A lifting arm's column is bolted to a base plate on a concrete floor. This part joins the two and raises the column. Datum: the column's axis and the base plate's top face.

- Below: a steel plate 591 mm across and 40 mm thick. Its floor anchors stand on a 520 mm circle, with washers 37 mm across that must stay free.
- Above: the column's foot, whose underside lies at 60 mm. Six M20 studs hold it, on a 400 mm circle, the first at 12°.
- Six levelling screws press down on this part's top, on a 410 mm circle.
- A 16 mm mains lead comes in under this part, along a 50 mm slot cut right through the plate from its rim at 105°, and rises through a 120 mm hole in the middle of the plate.
- Bending moment 10 kN m, from any side.
- Dry workshop; 40 a year.

The worst stud carries about 4 × 10 / (6 × 0.4) = 16.7 kN, or 68 MPa in an M20. That is easy for mild steel, so I cut a plain ring from 60 mm S235 plate and weld it to the base.

The outside is 450 mm. The levelling screws then bear on solid metal 20 mm inside the edge, and 16 mm remains between ring and anchor washers for welding and a spanner. The 300 mm bore leaves the lead free to bend upward and saves a heavy core.

The six M20 threads are 35 mm deep, 1.75 diameters. With the drill's run-out the holes end about 17 mm above the base, so they stay blind. They are tapped after welding, so that the weld can't pull their circle out of place.

The part in CadQuery (millimetres):

```python
"""Pedestal."""

from math import radians, tan
import cadquery as cq

PITCH = {4: 0.7, 5: 0.8, 6: 1, 8: 1.25, 10: 1.5, 12: 1.75, 16: 2, 20: 2.5}
CORE = {4: 3.3, 5: 4.2, 6: 5, 8: 6.8, 10: 8.5, 12: 10.2, 16: 14, 20: 17.5}
DRILL_POINT = 140
BASE_H = 100
FLOOR_T = 40
PEDESTAL_D, PEDESTAL_BORE, STUD_DEPTH = 450, 300, 35
STUD_PCD = 400
STUDS = 6
STUD_START = 12


def tapped(m, depth):
    """A blind thread; its core hole runs two pitches deeper."""
    core = CORE[m] / 2
    core_depth = depth + 2 * PITCH[m]
    point = core / tan(radians(DRILL_POINT / 2))
    return (
        cq.Workplane("XZ")
        .polyline(
            [
                (0, 0),
                (m / 2, 0),
                (m / 2, -depth),
                (core, -depth),
                (core, -core_depth),
                (0, -core_depth - point),
            ]
        )
        .close()
        .revolve(360, (0, 0, 0), (0, 1, 0))
    )


stud = tapped(20, STUD_DEPTH).val()
studs = (
    cq.Workplane("XY", origin=(0, 0, BASE_H - FLOOR_T))
    .polarArray(STUD_PCD / 2, STUD_START, 360, STUDS)
    .eachpoint(lambda loc: stud.moved(loc))
)

result = (
    cq.Workplane("XY")
    .circle(PEDESTAL_D / 2)
    .circle(PEDESTAL_BORE / 2)
    .extrude(BASE_H - FLOOR_T)
    .cut(studs)
)
```
